Design the cover for one end of a worm gear's housing on an outdoor fire monitor; 200 are needed a year. The housing's end face is 58 × 44 mm, with a 32 mm bore in its centre and four M5 threads on a 30 mm square round it. In the bore, 5 mm below the face, lies a loose steel disc that presses on the outer ring of the worm's bearing. The cover must let a fitter set the bearing's play from outside and lock it, and it takes the worm's thrust through that disc: up to 4.9 kN when the drive stalls. Rain must stay out.

The thrust comes in at the centre and leaves through four screws, so a flat plate does the job. It is 6 mm thick and follows the housing's 58 × 44 mm face. A spigot with 0.03 mm play a side centres it in the bore; at 4 mm long it stops 1 mm short of the disc, so only the adjuster touches it.

That adjuster is an M10 screw through the middle, locked by a nut outside. Plate and spigot together give it 10 mm of thread. Counting half of the thread's cylinder, 4,900 N / (π × 10 × 10 / 2) is 31 MPa, which aluminium 6061-T6 bears easily. The four M5 holes are countersunk, so the heads lie flush and leave the spanner free. The flat back takes sealant. The M10 hole runs right through to the bearing's bore, and the nut alone does not keep rain out of its thread; so the adjuster goes in with a thread sealant that stays soft, and can still be turned. The cover is milled from plate in two set-ups.

The model, in build123d:

```python
"""End cap."""

from math import hypot, radians, tan
from build123d import *

CASE_HALF = 29
BLOCK_HALF = 22
BALL_D = 8
RACE = BALL_D / 2 + 0.05
CHANNEL = (2, 0.3)
PLAY = 0.03
BEARING_7002 = (15, 32, 9, 20.4)
BORE_R = BEARING_7002[1] / 2
BLOCK_SCREWS = 30  # side of the square on which the four M5 screws stand
CAP_T = 6
CAP_SPIGOT = 4


def corners(points):
    """A closed outline with its chamfers and radii worked out: (x, y, radius of the arc that ends there; + turns left, 0 is a line)."""
    out = []
    for before, here, after in zip(points[-1:] + points[:-1], points, points[1:] + points[:1]):
        if len(here) == 2:
            out.append((*here, 0))
            continue
        p, size = Vector(here[:2]), float(here[2][1:])
        a, b = (Vector(before[:2]) - p).normalized(), (Vector(after[:2]) - p).normalized()
        rounded = here[2][0] == "R"
        leg = size / tan(radians(a.get_angle(b)) / 2) if rounded else size
        out += [(*tuple(p + a * leg)[:2], 0), (*tuple(p + b * leg)[:2], rounded * (size if a.cross(b).Z < 0 else -size))]
    return [q for p, q in zip(out[-1:] + out[:-1], out) if hypot(p[0] - q[0], p[1] - q[1]) > 1e-6]


def outline(points, plane=Plane.XY):
    """The face inside an outline of corners."""
    loop = corners(points)
    with BuildSketch(plane) as sketch:
        with BuildLine():
            for a, b in zip(loop[-1:] + loop[:-1], loop):
                RadiusArc(a[:2], b[:2], -b[2]) if b[2] else Line(a[:2], b[:2])
        make_face()
    return sketch.sketch


def round_of(shape):
    """The corners of a turned piece's half section: up its outside and down its inside."""
    outside = shape["outside"]
    return outside + shape.get("inside", [(0, outside[0][1]), (0, outside[-1][1])])[::-1]


def half_section(shape):
    """The half section of a turned piece, with its grooves and reliefs."""
    face = outline(round_of(shape), Plane.XZ)
    for way, kind in ((1, "grooves"), (-1, "reliefs")):
        for r, start, end in shape.get(kind, ()):
            face -= outline([(r, start), (r + 5 * way, start), (r + 5 * way, end), (r, end)], Plane.XZ)
    for race in shape.get("races", ()):
        face -= race_section(*race)
    return face


def race_section(r, z, way):
    with BuildSketch(Plane.XZ) as section:
        with Locations((r, z)):
            Circle(RACE)
        with Locations((r + way * (BALL_D / 2 + CHANNEL[1]) / 2, z)):
            Rectangle(BALL_D / 2 + CHANNEL[1], CHANNEL[0])
    return section.sketch


def plain(outside, inside=None):
    return half_section(dict(outside=outside, inside=inside) if inside else dict(outside=outside))


def grid(size, at=(0, 0)):
    return [(at[0] + i * size[0] / 2, at[1] + j * size[1] / 2) for i, j in ((1, 1), (-1, 1), (-1, -1), (1, -1))]


BLOCK_HOLES = grid((BLOCK_SCREWS, BLOCK_SCREWS))
BLOCK_FACE = [(*at, "R1.5") for at in grid((2 * CASE_HALF, 2 * BLOCK_HALF))]

with BuildPart() as piece:
    extrude(outline(BLOCK_FACE), amount=CAP_T)
    revolve(plain([(BORE_R - PLAY, -CAP_SPIGOT, "C0.5"), (BORE_R - PLAY, 0)]), Axis.Z)
    Hole(5)  # M10, sets the bearings' play
    with Locations(*[(*at, CAP_T) for at in BLOCK_HOLES]):
        CounterSinkHole(2.75, 5.6, CAP_T, 90)

result = piece.part
```
